A film heater on the underside of a shaker's platform reaches 85 °C. This part backs the film and keeps its heat from the plastic deck below.

The film measures 190 × 112 mm, with 5 mm corners. Positions are from its centre, y to the rear. Film and platform circle together at 1.5 mm radius, up to 1,600 rpm. The deck stands still, 6.7 mm below the film, and has raised collars whose tops are 1.7 mm below the film:

- four round ones, 26 mm outside, at (±75, ±30), each with a moving 12 mm pillar inside;
- one of 60 × 80 mm, centred at (0, 22).

A sensor block, 30 × 20 mm, sits on the platform at the centre, and its leads run to the rear within the large collar's outline. A spill can stand 3.5 mm deep on the deck. Yearly need: 2,000.

Self-adhesive silicone sponge stands the heater's 85 °C and sticks straight to the film. The pad is die-cut from 2 mm sheet to the film's own outline, 190 × 112 mm, so it covers the heater except round the deck's collars.

At 2 mm it reaches 0.3 mm below the collars' tops, so it has to be cut away round them, with room for the orbit:

- The holes at the pillars are 34 mm. That leaves 17 − 13 − 1.5 = 2.5 mm to each collar all round the circle.
- The window is 68 × 88 mm round the 60 × 80 mm collar, which also leaves 4 − 1.5 = 2.5 mm. It runs out through the rear edge as an open notch, and clears the sensor block and its leads.

The narrowest strip, between a hole and the side edge, is 3 mm wide. Below the pad 4.7 mm stays free, above a 3.5 mm puddle.

The model, in build123d:

```python
"""Platform foam."""

from build123d import *

WELL_Y = 22
PLATFORM_FILM = (190, 112)
PLATFORM_FOAM_T, PLATFORM_FOAM_WINDOW, FOAM_HOLE = 2, (68, 88, WELL_Y), 34  # it orbits round the deck's collars
PILLARS = [(x, y) for x in (-75, 75) for y in (-30, 30)]
size = PLATFORM_FILM
thickness = PLATFORM_FOAM_T
window = PLATFORM_FOAM_WINDOW
pillar_hole = FOAM_HOLE

with BuildPart() as part:
    with BuildSketch():
        RectangleRounded(*size, 5)
        with Locations((0, window[2])):
            RectangleRounded(*window[:2], 3, mode=Mode.SUBTRACT)
        if pillar_hole:
            with Locations(*PILLARS):
                Circle(pillar_hole / 2, mode=Mode.SUBTRACT)
    extrude(amount=thickness)

result = part.part
```
